- The part links the hip pitch servo to the upper knee servo in a humanoid's leg.
- Datum: the hip axis, along x; y backward, z up. The knee axis is parallel, at z = -193.
- At both axes a driven horn and a free idler face outward, 55 mm apart over their faces. Each is 28 mm across, with eight M2.5 threads on a 22 mm circle and a centre screw.
- The hip servo's tail points backward 52 mm. The knee servo's points forward 52 mm and is 40.2 mm high, with a plug and lead on top.
- The thigh swings from 30° back to 100° forward. Ahead of its screw heads, the hip block's underside is 37.7 mm above the hip axis. The heads, 4.5 mm across, hang down to 35.2 mm.
- The thigh and its hip servo also turn under the block, 45° either way about a vertical axis through the middle of the hip axis. The block's outer front screw is 17.3 mm ahead of that vertical axis and 19 mm to the robot's outer side. The block also has a raised cover that hangs down to 36.3 mm above the hip axis; the cover's outer front corner is 14 mm ahead of the vertical axis and 46.1 mm to the outer side. The ranges are the controller's, which must also keep the limbs apart.
- Load: 10.4 N m at either end, through the horn side only.
- Four a year; as light as possible.

Two cheeks and a front web make a channel that grips horn and idler at both ends and stays open behind, where the hip servo's tail passes between the cheeks. I laser it from 1.52 mm 5052-H32 and fold it twice; the deep second cheek needs a gooseneck punch.

The cheeks are 55.3 mm apart inside, so the channel slides over the 55 mm servo and its screws pull it shut. At stall the driven cheek takes everything. Across the pivot it is 32 mm deep, less the centre hole and two screw holes: 10.4 N m / 193 mm³ = 54 MPa, against a yield near 190.

The web stops 32 mm above the knee axis, which leaves 11.9 mm over the knee servo for its plug and lead. At the top it starts 29 mm below the hip axis. It lies 27 mm ahead of the two axes, so at 100° forward its corner rises to 31.6 mm, 3.6 mm under the hip block's screw heads.

The hip's turn sets those 27 mm. A web 32 mm ahead clears the block only while the leg points nearly ahead: its corner rises to 36.6 mm, and from about 11° of outward turn it runs 1.3 mm into the block's outer front screw head. At 45° that head reaches (17.3 + 19) × 0.707 + 2.25 = 27.9 mm along the thigh's own forward direction. There my web is 27 / cos 10° + 27.9 × tan 10° = 32.3 mm above the hip axis, 2.9 mm under the head. Further out it slopes up. The tightest spot is the corner of the raised cover, (14 + 46.1) × 0.707 = 42.5 mm along: there the web is at 34.9 mm, 1.4 mm under the cover. It reaches the underside's 37.7 mm only at 58 mm, past the block's end.

The model, in FreeCAD:

```python
"""Thigh."""

import math
import FreeCAD as App
import Part
from FreeCAD import Vector

THIN = 1.52  # thickness of the sheet
FOLD_PLAY = 0.15  # a side, between a folded channel and the servo that it slides over; its screws spring it shut
CLEAR = {2: 2.2, 2.5: 2.7, 3: 3.2}  # clearance hole by thread
HUB_HOLE = 8  # over each horn's centre screw
THROUGH = 250  # length of a cut that passes a whole piece
# Dynamixel EX-106+
LARGE_FACE = 27.5
LARGE_CIRCLE = 22
LARGE_SCREW = 2.5
HORN_HOLES = 8
THIGH = 193
LEG_FRONT = 27  # at full forward swing the web passes under the hip block's screw heads, however the hip is turned
THIGH_BACK = 18
LEG_END_R = 16
LEG_BACK_R = 15
WEB_TOP, WEB_BOTTOM, BACK_END = 29, 32, 38  # from the pivots


def strip(t, *points):
    """A folded strip, upright: one face runs through the points, and the metal lies to its right."""
    face = [Vector(*p) for p in points]
    ways = [(b - a).normalize() for a, b in zip(face, face[1:])]
    rights = [Vector(w.y, -w.x, 0) for w in ways]
    back = [p + (m + n) * (t / (1 + m.dot(n))) for p, m, n in zip(face, rights[:1] + rights, rights + rights[-1:])]
    section = Part.Face(Part.makePolygon(face + back[::-1] + face[:1]))
    solid = section.translated(Vector(0, 0, -THROUGH)).extrude(Vector(0, 0, 2 * THROUGH))
    for k in range(1, len(face) - 1):
        inside, outside = (face[k], back[k]) if ways[k - 1].cross(ways[k]).z > 0 else (back[k], face[k])
        for corner, radius in ((inside, t), (outside, 2 * t)):
            # the upright edges have their middles at z = 0
            edges = [e for e in solid.Edges if e.CenterOfMass.distanceToPoint(corner) < 1e-4]
            solid = solid.makeFillet(radius, edges)
    return solid


def belt(*wheels):
    """The outline, in the YZ plane, of a belt drawn tight round circles (y, z, radius) and sharp corners (y, z), counterclockwise."""
    centres = [Vector(0, w[0], w[1]) for w in wheels]
    radii = [w[2] if len(w) > 2 else 0 for w in wheels]

    def out(angle):
        return Vector(0, math.cos(angle), math.sin(angle))

    runs = []
    for a, b, ra, rb in zip(centres, centres[1:] + centres[:1], radii, radii[1:] + radii[:1]):
        way = b - a
        angle = math.atan2(way.z, way.y) - math.pi / 2 - math.asin((rb - ra) / way.Length)
        runs.append((a + out(angle) * ra, b + out(angle) * rb, angle))
    edges = []
    for (start, end, angle), (onward, _, turned), centre, radius in zip(
            runs, runs[1:] + runs[:1], centres[1:] + centres[:1], radii[1:] + radii[:1]):
        edges.append(Part.LineSegment(start, end).toShape())
        if radius:
            middle = angle + (turned - angle) % math.tau / 2
            edges.append(Part.Arc(end, centre + out(middle) * radius, onward).toShape())
    return Part.Face(Part.Wire(edges))


def horn_spots(circle):
    return [(circle / 2 * math.cos(a), circle / 2 * math.sin(a)) for a in (math.tau * k / HORN_HOLES for k in range(HORN_HOLES))]


def holes(spots, d):
    """Holes along X, right through."""
    return [Part.makeCylinder(d / 2, 2 * THROUGH, Vector(-THROUGH, y, z), Vector(1, 0, 0)) for y, z in spots]


def horn_holes(*centres, hub=HUB_HOLE):
    """The horn's screw circle and centre hole, round each centre."""
    screws = [(u + y, v + z) for u, v in centres for y, z in horn_spots(LARGE_CIRCLE)]
    return holes(screws, CLEAR[LARGE_SCREW]) + holes(centres, hub)


def trim(shape, outline):
    return shape.common(outline.translated(Vector(-THROUGH, 0, 0)).extrude(Vector(2 * THROUGH, 0, 0)))


length = THIGH
depth = THIGH_BACK

web, fold, back = THIN - LEG_FRONT, 2 * THIN - LEG_FRONT + 0.5, depth - LEG_BACK_R
top, bottom, cheek = -WEB_TOP, WEB_BOTTOM - length, LARGE_FACE + FOLD_PLAY
front = -LEG_FRONT - 1  # the outline stands clear of the web's outer face

channel = strip(THIN, (-cheek, depth + 1), (-cheek, web), (cheek, web), (cheek, depth + 1))
channel = trim(channel, belt((front, bottom), (fold, bottom), (0, -length, LEG_END_R), (back, BACK_END - length, LEG_BACK_R),
                             (back, -BACK_END, LEG_BACK_R), (0, 0, LEG_END_R), (fold, top), (front, top)))
channel = channel.cut(horn_holes((0, 0), (0, -length)))

result = channel
Part.show(result)
```
